An exchangeable module is locked into a bench instrument by swinging a handle at the rear. Your part joins the handle to the module. It turns with two M4 pivot screws, one each side. Each clamps it against a 7 mm spacer that ends at x ±112 and turns in the bay's wall. Measure from the screws' axis, y to the rear, z up.

The module carries a 4.2 mm steel pin on each side. Released, the pins come straight down to y 48.7, z 18. Raising the handle by 36° must draw them forward to y 38, z 18, against 40 N in all, and the module must not be able to push the handle open again.

Room for the sides lies between the module at x ±108.5 and the bay's walls at x ±116.5; the bay's floor is at z -20. Above z 30.8 the sides of the module's cover narrow this room to x ±113. With the handle raised, its two bosses for 4.2 mm screws end at x ±96, y 58, z 46, and two 0.8 mm spring leaves share those screws from below.

Dry, indoors. Quantity: 3,000 a year.

Both pins must move together, so I make one bridge: a 16 mm wide strap under the handle, bent down at each end into a side plate with a hook. Laser-cut 2 mm DC01 does this without dies, and zinc plating protects it. The plates stand at x 110 to 112, which leaves 1.5 mm to the module inside them and 1 mm to its cover outside them.

Each hook is a 4.5 mm slot for the 4.2 mm pin. With the handle down its mouth opens upward, so the pin can drop in. When locked, the slot leans 20° from upright, while the line from pivot to pin rises at 25°. The pin's push therefore passes only 3.9 mm from the pivot, about 5° from dead centre, and friction between the steel faces holds it.

The lower edge of each hook is a flat heel, 20 mm from the pivot. It lands on the bay's floor at 36° and sets the open position. The strap has two 4.5 mm holes for the screws that it shares with handle and leaves.

The pivot holes are 4.3 mm. At 4.0 mm a full-size M4 screw would have only 0.02 mm to spare, which cutting and plating can use up.

The model, in CadQuery:

```python
"""Lock yoke, drawn with the handle raised. The pivot axis, the brief's datum, lies at y 158, z 120 here."""

from math import cos, radians, sin, tan
import cadquery as cq


def slope(degrees):
    return tan(radians(degrees))


STEEL = 2
BAY_Z = 100
LOCK_PIVOT = (158, 120)
LOCK_SWING = 36
FORK_X = 112
LOCK_REACH, LOCK_RISE, HOOK_LEAN = 38, 18, 20  # locked pin from the pivot; the hook's face ends 5 degrees from dead centre
LOCK_PIN = (LOCK_PIVOT[0] + LOCK_REACH, LOCK_PIVOT[1] + LOCK_RISE)
HOOK_R = LOCK_REACH * cos(radians(HOOK_LEAN)) + LOCK_RISE * sin(radians(HOOK_LEAN))
LOCK_STROKE = HOOK_R / cos(radians(LOCK_SWING - HOOK_LEAN)) + LOCK_RISE * slope(LOCK_SWING - HOOK_LEAN) - LOCK_REACH
STRAP_Z = 164
BAR_SCREWS = [(96, 216), (-96, 216)]


def prism(workplane, points, depth):
    """An extruded polygon; a third number rounds that corner."""
    body = workplane.polyline([p[:2] for p in points]).close().extrude(depth)
    for u, v, r in (p for p in points if len(p) == 3):
        corner = workplane.plane.toWorldCoords((u, v, depth / 2))
        body = body.edges(cq.selectors.NearestToPointSelector(corner.toTuple())).fillet(r)
    return body


mouth, heel = LOCK_REACH + LOCK_STROKE, BAY_Z - LOCK_PIVOT[1]
inner, top = FORK_X - STEEL, STRAP_Z + STEEL

# Bent strap, one half
strap = prism(
    cq.Workplane("XZ", origin=(0, 208, 0)),
    [(0, STRAP_Z), (inner, STRAP_Z, STEEL), (inner, 156), (FORK_X, 156), (FORK_X, top, 2 * STEEL), (0, top)],
    -16,
)

# Fork plate with its hook
arm = prism(
    cq.Workplane("YZ", origin=(inner, 0, 0)),
    [(203, 137), (212, 137), (224, 150, 4), (224, 157), (208, 157), (208, 149, 3), (203, 147)],
    STEEL,
)

# as it stands on the bay's floor, its hook open upward
pivot = cq.Workplane("YZ", origin=(inner, *LOCK_PIVOT)).transformed(rotate=(0, 0, LOCK_SWING))
hook = prism(
    pivot,
    [(-8, -7, 6), (30, heel), (58, heel), (58, LOCK_RISE + 2, 2), (mouth + 2.9, LOCK_RISE + 2), (mouth - 1, LOCK_RISE - 1),
     (mouth - 6, LOCK_RISE + 4), (37, LOCK_RISE + 4, 2), (28, 3, 6), (-8, 9, 6)],
    STEEL,
)
pivot_hole = cq.Workplane("YZ", origin=(inner, *LOCK_PIVOT)).circle(4.3 / 2).extrude(STEEL)  # clears M4 after plating
pin_slot = (
    cq.Workplane("YZ", origin=(inner, *LOCK_PIN))
    .transformed(rotate=(0, 0, HOOK_LEAN))
    .center(0, 17.5)
    .slot2D(40, 4.5, 90)
    .extrude(STEEL)
)
fork = arm.union(hook).cut(pivot_hole).cut(pin_slot)

screw_holes = cq.Workplane("XY", origin=(0, 0, STRAP_Z)).pushPoints(BAR_SCREWS).circle(4.5 / 2).extrude(STEEL)

result = strap.union(fork).mirror("YZ", union=True).cut(screw_holes)
```
